- A roller between the hand lever and the blade of a cable tie cutter. The blade is made to suit its diameter.
- Datum: centre of its pin, a soft steel rivet with a 4.7 mm shank.
- The lever's cheeks are 17.1 mm apart inside and hold the pin at both ends.
- The blade bears on the middle 10.6 mm with 1,100 N, and slides about 1 mm along its surface in each stroke.
- Another handle passes close by: no more than 7.3 mm across.
- 30,000 full cuts, oiled, on damp sites. 50,000 a year.

The pin is soft and the blade is hard, so the sleeve must take the wear and spare the pin. It is cut from C45 tube, 7 mm outside and 5 mm inside, and hardened to 45 HRC.

The 1 mm wall does more than roll. The tube's second moment of area is 87 mm⁴ against 24 mm⁴ for the shank, so it takes most of the bending. Even if it bore on the pin only at its ends, 550 N × 5.6 mm on 25 mm³ would give about 125 MPa.

A length of 16.5 mm leaves 0.6 mm between the cheeks and brings the load close to them. The bore has 0.3 mm of play, so the sleeve turns freely on the plated pin. Sawing, hardening and tumbling finish it; oil keeps off rust.

CAD program (CadQuery, mm):

```python
"""Drive sleeve."""

import cadquery as cq

HANDLE_W = 16.5
PIN_HOLE = 5
SLEEVE_D, SLEEVE_L = 7, HANDLE_W

sleeve = (
    cq.Workplane("XY")
    .circle(SLEEVE_D / 2)
    .circle(PIN_HOLE / 2)
    .extrude(SLEEVE_L / 2, both=True)
)

result = sleeve
```
